The floor beam of a welding positioner is a ladder: two rails joined by rungs. This part is the rung, and one form must serve all five places.

- The rails are 70 mm square, their corners rounded to 10 mm, with their inner faces 350 mm apart. The rung lies flush with them above and below.
- A 4 mm deck lies on three of the rungs and bears a person.
- Two of the rungs lie under a pedestal's pad. The tips of M12 bolts reach 2.5 mm below the pad's underside, 153 mm either side of the rung's middle and 7.5 mm off its centre line.
- The pedestal's peak turning load can bend a rung with 1,350 N m.
- Each end is welded shut against a rail, and the beam is then painted.
- 1,000 a year, for use indoors.

The rung has to be as high as the rails and strong in bending, so I use the same kind of stock: S235 tube, 70 × 70 × 5, sawn square to 350 mm. No end needs shaping. Its sides butt against the flat of the rail, which is 50 mm high. Above and below, the rail's rounded corner leaves a groove that widens from 1.3 to 10 mm through the thickness of the rung's wall; a flare seam fills it, and is ground flush on top for the pad and the deck.

Two 16 mm holes in the top wall, at ±153 and 7.5 off centre, clear the M12 tips. They also let hot gas out while the ends are welded shut, so every rung gets them and there is only one part to stock.

The holes weaken the tube where it is drilled, to a section modulus of about 20 cm³. If the full 1,350 N m acted there, the stress would be 1,350 / 20.3 = 67 MPa, well under the yield of 235.

The part in CadQuery (millimetres):

```python
"""Base cross tube."""

import cadquery as cq


def grid(xs, ys):
    return [(x, y) for x in xs for y in ys]


def both(value):
    return -value, value


FOOT_W = 490
FOOT_D = 305
FOOT_BOLTS = grid(both(222.5), [0]) + grid(both(153), both(125))
BEAM_TUBE, BEAM_WALL, BEAM_R = 70, 5, 10
CROSS_L = FOOT_W - 2 * BEAM_TUBE
PAD_TUBE_Y = (FOOT_D - BEAM_TUBE) / 2  # from the middle of a pad
VENT = 16  # under each bolt; it clears the tip and vents the tube for welding
CROSS_VENTS = grid(both(FOOT_BOLTS[-1][0]), [FOOT_BOLTS[-1][1] - PAD_TUBE_Y])


def bore(part, points, d, start, end):
    """Holes along z through the part that is being built."""
    tools = (
        cq.Workplane("XY")
        .workplane(offset=start)
        .pushPoints(points)
        .circle(d / 2)
        .extrude(end - start)
    )
    return part.cut(tools)


length = CROSS_L
w = BEAM_TUBE
h = BEAM_TUBE
wall = BEAM_WALL
r = BEAM_R

inside = cq.Workplane("XY").box(length, w - 2 * wall, h - 2 * wall).edges("|X").fillet(r - wall)
tube = cq.Workplane("XY").box(length, w, h).edges("|X").fillet(r).cut(inside)
tube = bore(tube, CROSS_VENTS, VENT, 0, h)

result = tube
```
